On top of an indoor kiosk sits a make-believe cloth awning with a lit sign set into it. This part is its front and top skin. Measure from the lower front edge at mid-width. At the back, an upright plate 156 mm behind the front carries the skin's top at a height of 197 mm, and flat end plates close it at 433.8 mm to either side. The sign is a box 718 mm wide and 200 high with 40 mm corners. Its middle is 172 mm up; it starts 8 mm ahead of the skin's front and ends 95 mm behind it. All of these get welded to the skin. It should have a soft curve and a scalloped hem, and carries little beyond its own weight and the sign's. Two hundred a year.

The shape curves one way only, so a single sheet does it: 1.2 mm DC01, laser-cut flat with hem and sign notch, then rolled to a 90 mm outside radius. That leaves straight runs at the front and top for the welds. Pressing would need a large tool for 200 pieces.

The hem has sixteen scallops of 28 mm radius at a pitch of 54.2 mm, which divides the 867.6 mm width evenly.

The notch is 718.4 mm wide, 0.2 mm clear of the sign at each side, and runs 95 mm back to the sign's rear face. The sign stands higher than the awning, so the notch cuts through the curve and into the top. What remains of the top is a strip 61 mm wide behind the sign and about 75 mm at each side. Once welded in, the sign box closes the notch and stiffens the sheet.

The model, in CadQuery:

```python
"""Awning."""

import math

import cadquery as cq

SKIN = 1.2
AWNING_W, AWNING_Y, AWNING_Z, AWNING_R = 870, (-17, 139), (1920, 2117), 90
SCALLOPS = 16
SCALLOP_R = 28
SIGN = (718, 200)
SIGN_R = 40
SIGN_Z = 2092
SIGN_Y = (-25, 78)


def scalloped(width, count, high):
    """A valance standing on y = 0 and centred on x = 0."""
    pitch = width / count
    cusp = SCALLOP_R - math.sqrt(SCALLOP_R**2 - (pitch / 2) ** 2)
    valance = cq.Workplane("XZ").moveTo(-width / 2, high).lineTo(-width / 2, cusp)
    for k in range(count):
        x = -width / 2 + k * pitch
        valance = valance.threePointArc((x + pitch / 2, 0), (x + pitch, cusp))
    return valance.lineTo(width / 2, high).close()


deep, high, half = AWNING_Y[1] - AWNING_Y[0], AWNING_Z[1] - AWNING_Z[0], AWNING_W / 2 - SKIN

awning = (
    cq.Workplane("YZ")
    .moveTo(deep, high)
    .lineTo(AWNING_R, high)
    .tangentArcPoint((0, high - AWNING_R), relative=False)
    .lineTo(0, 50)
    .lineTo(SKIN, 50)
    .lineTo(SKIN, high - AWNING_R)
    .tangentArcPoint((AWNING_R, high - SKIN), relative=False)
    .lineTo(deep, high - SKIN)
    .close()
    .extrude(half, both=True)
)
awning = awning.union(scalloped(2 * half, SCALLOPS, 50).extrude(-SKIN))

# the sign stands in this notch
notch = (
    cq.Workplane("XY", origin=(0, -1, SIGN_Z - AWNING_Z[0]))
    .box(SIGN[0] + 0.4, SIGN_Y[1] - AWNING_Y[0] + 1, SIGN[1], centered=(True, False, True))
    .edges("|Y")
    .fillet(SIGN_R)
)

result = awning.cut(notch)
```
